We need the piece that carries a drone's outer wing panel on its centre wing. Two per aircraft, 200 a year.

Datum is the joint plane between the two spars. Both are square carbon tubes with an 18 mm bore. The inboard one runs level; the outboard one rises by 5 degrees. Inboard there is at least 500 mm of free bore, outboard 690 mm. The panel must pull off the inboard tube by hand for transport and is never parted from the piece itself.

An M4 bolt comes down through the inboard tube's top wall, 20 mm inboard of the datum and square to that tube, and must find its thread in your piece.

Worst load is a 3 g gust: 88 N m of upward bending at the joint, with 166 N of shear. Expect salt air. Every gram counts.

The joint needs bending strength inside an 18 mm bore, so height is fixed and material has to do the work. I mill it from 7075-T6 bar to a section 17.8 mm square, which leaves 0.1 mm a side for sliding. The legs meet at 5 degrees.

Each leg reaches 200 mm. That keeps the force couple on the tube walls near 88 / 0.2 = 440 N. At the inboard tube's mouth the shear adds to it: 440 + 166 = 606 N.

The middle stays solid for 30 mm each way, where the moment is highest and the M4 thread passes through. Beyond it, pockets from both sides leave an I-section with 1.6 mm flanges above and below and a 1.5 mm web. Where the pocket reaches full width, 37 mm out, about 72 N m remains. On 465 mm³ that is 154 MPa, under a third of the alloy's yield strength.

The pockets stop 6 mm short of each end, which keeps a full square to bear on the tube. Chamfers of 1.5 mm lead it in. Bare metal would fall short: aluminium that touches carbon in salt air corrodes fast, and grease alone wipes off a sliding leg. So the finish is sealed anodising, 15 µm thick, which takes less than 0.01 mm a side from the play. The outboard leg is glued into its tube for good, and glue holds poorly on a sealed film, so that leg is roughened, but not down to the metal, and wiped clean first. The sliding leg must still be kept greased against salt.

CAD program (build123d, mm):

```python
"""Wing joiner, 7075-T6 with sealed anodising 0.015 thick."""

import math
from build123d import *

UPPER, LOWER = 1, -1
DIHEDRAL = 5
JOINER, JOINER_REACH, JOINER_FLANGE, JOINER_WEB, JOINER_SOLID = 17.8, 200, 1.6, 1.5, 30
WING_BOLT_IN = 20
ALONG_Y = Rot(-90, 0, 0)


def spot(frame, x=0.0, y=0.0, z=0.0):
    return (frame * Pos(x, y, z)).position


def peg(frame, d, start, end):
    """A cylinder along a frame's z."""
    return Solid.make_cylinder(d / 2, abs(end - start), Plane(frame * Pos(0, 0, min(start, end))))


def remove(*solids):
    for solid in solids:
        add(solid, mode=Mode.SUBTRACT)


def joiner_outline():
    """Seen from ahead: each leg rises by half the dihedral, the inboard one toward -x."""
    half, kink = JOINER / 2, JOINER / 2 / math.cos(math.radians(DIHEDRAL / 2))
    low, high = (tuple(spot(Rot(0, 0, DIHEDRAL / 2), JOINER_REACH, y))[:2] for y in (-half, half))
    with BuildSketch() as outline:
        Polygon((-low[0], low[1]), (0, -kink), low, high, (0, kink), (-high[0], high[1]), align=None)
        chamfer([v for v in outline.vertices() if abs(v.X) > JOINER], 1.5)
    return outline.sketch


def joiner_pockets():
    length = JOINER_REACH - JOINER_SOLID - 6
    with BuildSketch() as pockets:
        with Locations(*(Rot(0, 0, turn) * Pos(JOINER_SOLID + length / 2, 0) for turn in (DIHEDRAL / 2, 180 - DIHEDRAL / 2))):
            SlotOverall(length, JOINER - 2 * JOINER_FLANGE)
    return pockets.sketch


JOINER_BOLT = Rot(0, 0, -DIHEDRAL / 2) * Pos(-WING_BOLT_IN, JOINER / 2, 0) * ALONG_Y

with BuildPart() as part:
    extrude(joiner_outline(), JOINER / 2, both=True)
    for face in (UPPER, LOWER):
        extrude(joiner_pockets().moved(Pos(0, 0, face * JOINER_WEB / 2)), JOINER, dir=(0, 0, face), mode=Mode.SUBTRACT)
    remove(peg(JOINER_BOLT, 4, -JOINER - 1, 1))

result = part.part
```
